Design the disc that carries a blower wheel's vanes on its motor. The wheel turns at 2800 rpm inside a scroll whose nearest wall is 109.6 mm from the shaft axis.

The motor's rotor is a drum 138 mm in diameter that passes through the disc. Behind the disc the drum has a flange, 168 mm across, with four M5 threads on a 154 mm circle. The screws go in from the vane side; their washers are 10 mm wide.

Forty vanes, evenly spaced, stand on the disc. Each ends in a tab 1.0 mm thick and 1.2 mm long. In plan the tab starts 88.8 mm from the axis, heading 20° back from the radius, bends 75° forward at 8 mm inside radius, and ends in a 4 mm straight at 101.6 mm. Each tab pulls outward with about 44 N at speed.

Starting torque is 5 N m. Air is dry, 5 to 40 °C, ahead of the final filter. 800 a year.

This disc centres the wheel, drives it and holds forty vane ends. I laser cut it from 1.2 mm DC01, because the slots need accuracy but 800 a year does not need a press tool. The welded wheel is zinc plated and then balanced.

The bore is 138.2 mm and centres the disc on the rotor's drum with 0.1 mm all round. The four screw holes are 5.5 mm, so they clamp without fighting that fit. At starting each screw passes on 5/(4 × 0.077) = 16 N.

The slots copy the vane tabs with 0.1 mm of play. A curved tab in a curved slot cannot slide outward, so the 44 N does not hang on the weld alone. With the sheet as thick as the tabs are long, the ends lie flush behind and are welded there, 4.6 mm outside the rotor's flange.

At 206 mm outside, 1.2 mm of metal closes the slots, and the rim runs 6.6 mm clear of the scroll.

The part in CadQuery (millimetres):

```python
"""Wheel plate."""

import math
import cadquery as cq

CLEAR = {3: 3.4, 4: 4.5, 5: 5.5, 6: 6.6, 8: 9}
WHEEL_D = 206
WHEEL_T = 1.2
BLADES = 40
BLADE_T = 1
BLADE_ROOT = 85
BLADE_ENTRY = -20
BLADE_TURN = 75
BLADE_R = 8
BLADE_NOSE = 4
BLADE_TAIL = 4
TAB_PLAY = 0.1
ROTOR_D = 138
ROTOR_PCD = 154


def polar(r, angle, at=(0, 0)):
    a = math.radians(angle)
    return (at[0] + r * math.cos(a), at[1] + r * math.sin(a))


def tab_section():
    """Section of the blade's tab: a bend to the left, then a straight tail."""
    leave = BLADE_ENTRY + BLADE_TURN
    centre = polar(BLADE_R + BLADE_T, BLADE_ENTRY + 90, polar(BLADE_NOSE, BLADE_ENTRY))
    angles = [BLADE_ENTRY - 90 + BLADE_TURN * k for k in (0, 0.5, 1)]
    outer = [polar(BLADE_R + BLADE_T, a, centre) for a in angles]
    inner = [polar(BLADE_R, a, centre) for a in angles]
    return (
        cq.Workplane("XY")
        .moveTo(*outer[0])
        .threePointArc(outer[1], outer[2])
        .lineTo(*polar(BLADE_TAIL, leave, outer[2]))
        .lineTo(*polar(BLADE_TAIL, leave, inner[2]))
        .lineTo(*inner[2])
        .threePointArc(inner[1], inner[0])
        .close()
    )


slot = tab_section().offset2D(TAB_PLAY, "intersection").extrude(WHEEL_T).val()
slots = (
    cq.Workplane("XY")
    .polarArray(BLADE_ROOT, 0, 360, BLADES)
    .eachpoint(lambda loc: slot.moved(loc))
)

result = (
    cq.Workplane("XY")
    .circle(WHEEL_D / 2)
    .circle((ROTOR_D + 0.2) / 2)
    .extrude(WHEEL_T)
    .cut(slots)
    .cut(
        cq.Workplane("XY")
        .polarArray(ROTOR_PCD / 2, 0, 360, 4)
        .circle(CLEAR[5] / 2)
        .extrude(WHEEL_T)
    )
)
```
